- Catches and holds a 6 mm round pin in a tailgate latch.
- Datum: the claw's pivot, a 5.85 mm journal, seen from the front. The room is 5.3 mm thick.
- The pin comes down the line x = 10. Shut, its centre is at y = 2.6; a slam carries it 1.5 mm lower.
- Shut, the pin may pull up with 9 kN. The claw may bend but must not let go.
- A pawl pivoting at (23.3, 18) hangs on the right and blocks the claw. It must also catch it with the tailgate ajar.
- Two fixed 6 mm posts, at (-3.3, 18) and (-3.3, -12.5), can serve as stops.
- A 6 mm screw boss stands at (4, -15).
- The cover's side wall stands at x = -8. On the upper right, the housing leaves the hook a radius of 25.5 mm about the pivot.
- A spring leg of 1.2 mm wire, 8.5 mm off the pivot, drives the claw open, anticlockwise.
- Mud, salt, -40 to +80 °C. 30,000 a year.

The pin pulls at an arm of 10 mm. The teeth push the pawl at an arm of 18.7 mm, which brings its share down to about 4.8 kN, on faces 2.8 mm deep and 5 mm thick. That pressure needs hard steel: 42CrMo4, blanked from strip, reamed, hardened to 45 HRC, ground on both locking faces and coated with zinc flake.

The mouth is 6.4 mm wide, 0.4 more than the pin. The leading arm below it is what the pin strikes, and its tip is also the first tooth. The second tooth, 18° behind, holds the tailgate ajar.

Open, a bay in the hook's back rests on the upper post. The claw latches after 40.5°, and its heel meets the lower post at 47.5°. A waist keeps the rim off the screw boss, and a small lug takes the spring's leg.

The weak spot is the root of the mouth, with 3.8 mm of steel to the bore. I expect a local set there from about 6.5 kN, to be tested.

The part in CadQuery (millimetres):

```python
"""Claw. With stock on the locking faces, it is the blank."""

from math import cos, radians, sin, tan
import cadquery as cq

LOCK_T = 5
CLAW_AT = cq.Vector(-10, 20)
STOP_AT, TIE_AT = cq.Vector(-13.3, 38), cq.Vector(-13.3, 7.5)  # the upper tie stops the claw when it opens, the lower one when it shuts
BORE = 6
TIE_D = 6
LATCHED, TOOTH_PITCH, OVERTRAVEL = 40.5, 18, 7  # claw
STRIKER = 6  # the round bar on the car's body must be this size
MOUTH, MOUTH_LOW, MOUTH_ROOT = STRIKER + 0.4, -0.9, 6.5
HOOK_FACE, HOOK_NOSE, HOOK_HORN = 6.4, 23.6, (-4.6, 24.7)
CLAW_HUB, HOOK_BACK, LUG_R, LUG_ANGLE = 7.8, -182.5, 9.6, -130
TIP_R, ROOT_R, TOOTH_R, NOTCH_R = 20.3, 17.5, 0.5, 0.7
TIP_ANGLE, LAND_END, RAMP_FOOT, RIM_END = -4.3, -8.2, -16.2, -44
FLANK = -11.5
FLANK_L = 2.6
NOTCH = 4.05, -0.1  # the relief between the teeth, along and across the secondary's face
HEEL_ANGLE, WAIST = 30, (7.3, -10.2)  # the heel meets the lower tie, the waist clears the screw boss


def polar(r, angle):
    return turned(r, 0, angle)


def turned(x, y, angle):
    c, s = cos(radians(angle)), sin(radians(angle))
    return cq.Vector(x * c - y * s, x * s + y * c)


def arc_corner(r, start, end):
    """The corner that rounds to an arc about the origin."""
    return polar(r / cos(radians(end - start) / 2), (start + end) / 2)


def outline(*corners):
    """A closed profile through corners (point, radius)."""
    points = [cq.Vector(point) for point, _ in corners]
    profile = cq.Workplane("XY")
    for i, (_, r) in enumerate(corners):
        corner = points[i]
        back = (points[i - 1] - corner).normalized()
        ahead = (points[(i + 1) % len(points)] - corner).normalized()
        half = back.getAngle(ahead) / 2
        start = corner + back * (r / tan(half))
        middle = corner + (back + ahead).normalized() * (r / sin(half) - r)
        end = corner + ahead * (r / tan(half))
        profile = profile.lineTo(start.x, start.y) if i else profile.moveTo(start.x, start.y)
        profile = profile.threePointArc((middle.x, middle.y), (end.x, end.y))
    return profile.close()


def on_flank(inward, above=0):
    """A point on the primary tooth's locking face, measured from its tip."""
    return polar(TIP_R, TIP_ANGLE) + turned(-inward, above, FLANK)


stock = 0

tooth = [(on_flank(0, stock), TOOTH_R + stock), (polar(TIP_R, LAND_END), TOOTH_R)]
second = [(turned(point.x, point.y, -TOOTH_PITCH), r) for point, r in ((on_flank(*NOTCH), NOTCH_R), (on_flank(FLANK_L), TOOTH_R), *tooth, (polar(ROOT_R, RAMP_FOOT), NOTCH_R))]
root = on_flank((on_flank(0).y - MOUTH_LOW) / sin(radians(FLANK)))
roof, mouth_r = MOUTH_LOW + MOUTH, MOUTH / 2 - 0.05
lip = (HOOK_FACE + turned(roof, 0, LATCHED).y) / cos(radians(LATCHED))
tie = turned(TIE_AT.x - CLAW_AT.x, TIE_AT.y - CLAW_AT.y, OVERTRAVEL)
heel = [(tie + turned(TIE_D / 2, y, HEEL_ANGLE), r) for y, r in ((-1, 0.6), (1.9, 2))]
stop, stop_r = STOP_AT - CLAW_AT, TIE_D / 2
bay = [(turned(stop.x + x, stop.y + y, -LATCHED), r) for (x, y), r in (((-4, -4.7), 1), ((stop_r, -3.4), stop_r), ((stop_r, 3.7), stop_r), ((-1.6, 3.5), 0.8))]

claw = (
    outline(
        ((MOUTH_ROOT, MOUTH_LOW), mouth_r), (root, TOOTH_R), *tooth, *second, (polar(ROOT_R, RIM_END), TOOTH_R),  # leading arm, primary and secondary tooth
        (WAIST, 3.5), *heel, (arc_corner(LUG_R, -95, LUG_ANGLE + 5), LUG_R), (polar(LUG_R, LUG_ANGLE), TOOTH_R), (polar(CLAW_HUB, LUG_ANGLE), TOOTH_R),  # heel, and the spring's lug
        (arc_corner(CLAW_HUB, LUG_ANGLE - 6, HOOK_BACK - LATCHED), CLAW_HUB), *bay,  # open, this bay rests on the upper tie
        (turned(*HOOK_HORN, -LATCHED), 1.2), (turned(HOOK_FACE, HOOK_NOSE, -LATCHED), 2), ((lip, roof), 0.8), ((MOUTH_ROOT, roof), mouth_r),  # hook
    )
    .extrude(LOCK_T)
    .faces(">Z")
    .workplane(origin=(0, 0, 0))
    .hole(BORE)
)

result = claw
```
